- A small round brick that decorates a toy's roof; two sit side by side, so 100,000 a year.
- Mates with one stud, 4.88 mm across and 1.75 mm high, rounded at its top edge.
- The next stud is 8 mm away and carries the same brick; the two must not touch.
- Height follows the toy-brick standard for tiles, 3.2 mm.
- A child presses it on and pulls it off many times. It should come away with 1.5 to 3 N.

With its twin 8 mm away, a diameter of 7.8 mm leaves 0.2 mm between them.

The grip decides the inside. A plain round socket would turn small size errors into large changes of force. So the cap is hollow, 5.9 mm inside, and four narrow lands stand in to 4.94 mm, which clears the stud. Two of them carry beads at the mouth that close to 4.83 mm, 0.05 mm under the stud. The wall there is thin and springs. I expect 2 to 3 N, to be checked with a pull gauge.

The hollow is 2.1 mm deep, so the 1.75 mm stud never bottoms, and the roof is 1.1 mm. A chamfer at the mouth helps a child find the stud. A groove 0.3 mm high runs round the foot, and the mould parts at its top.

I mould it in ABS. The beads stand only 0.055 mm proud, so they strip off the mould's core and need no moving parts.

One hazard stays, whatever the grip: the cap comes off by hand, and at 7.8 mm across a small child can choke on it. The toy must therefore be sold as not for children under three, with the small-parts warning on its pack.

The model, in OpenSCAD:

```openscad
// Round cap.

$fn = 96;

SOCKET_D = 4.94;
// beads at a socket's mouth
GRIP_D = 4.83;
BEAD_Z = [0.3, 0.7];
BEAD_RAMP = 0.25;
BEAD_ARC = 10;
BRICK = 7.8;
TILE_H = 3.2;
GROOVE = 0.3;
EDGE = 0.15;
BRICK_WALL = 0.95;
TILE_ROOF = 1.1;
LAND_W = 0.7;
HOLLOW_H = TILE_H - TILE_ROOF;
FILLET = 0.25;
eps = 0.01;

// A stud is gripped only by these beads at the mouth of its socket, where the wall is thin and springs: it pulls off with 2 to 3 N.
// They stand 0.055 proud and strip off the mould's core.
module beads(count = 2, bore = SOCKET_D, arc = BEAD_ARC) {
    low = BEAD_Z[0];
    high = BEAD_Z[1];
    for (i = [0 : count - 1])
        rotate([0, 0, i * 360 / count - arc / 2])
            rotate_extrude(angle = arc)
                polygon([
                    [bore / 2 + 0.03, low - BEAD_RAMP],
                    [bore / 2 + 0.03, high + BEAD_RAMP],
                    [GRIP_D / 2, high],
                    [GRIP_D / 2, low]
                ]);
}

// Ribs that stand in from the wall of a hollow brick to the bore of its sockets.
module lands(count) {
    difference() {
        for (i = [0 : count - 1])
            rotate(i * 360 / count)
                translate([SOCKET_D / 2, 0])
                    square([BRICK - SOCKET_D, LAND_W], center = true);
        circle(d = SOCKET_D);
    }
}

module body() {
    rotate_extrude()
        polygon(concat(
            [
                [0, 0],
                [BRICK / 2 - GROOVE, 0],
                [BRICK / 2 - GROOVE, GROOVE],
                [BRICK / 2, GROOVE]
            ],
            [for (a = [0 : 7.5 : 90])
                [BRICK / 2 - FILLET + FILLET * cos(a), TILE_H - FILLET + FILLET * sin(a)]],
            [[0, TILE_H]]
        ));
}

difference() {
    union() {
        difference() {
            body();
            // hollow, with four lands round the stud
            translate([0, 0, -eps])
                linear_extrude(HOLLOW_H + eps)
                    difference() {
                        circle(BRICK / 2 - BRICK_WALL);
                        lands(4);
                    }
        }
        beads();
    }
    translate([0, 0, -eps])
        cylinder(h = EDGE + eps, r1 = SOCKET_D / 2 + EDGE + eps, r2 = SOCKET_D / 2);
}
```
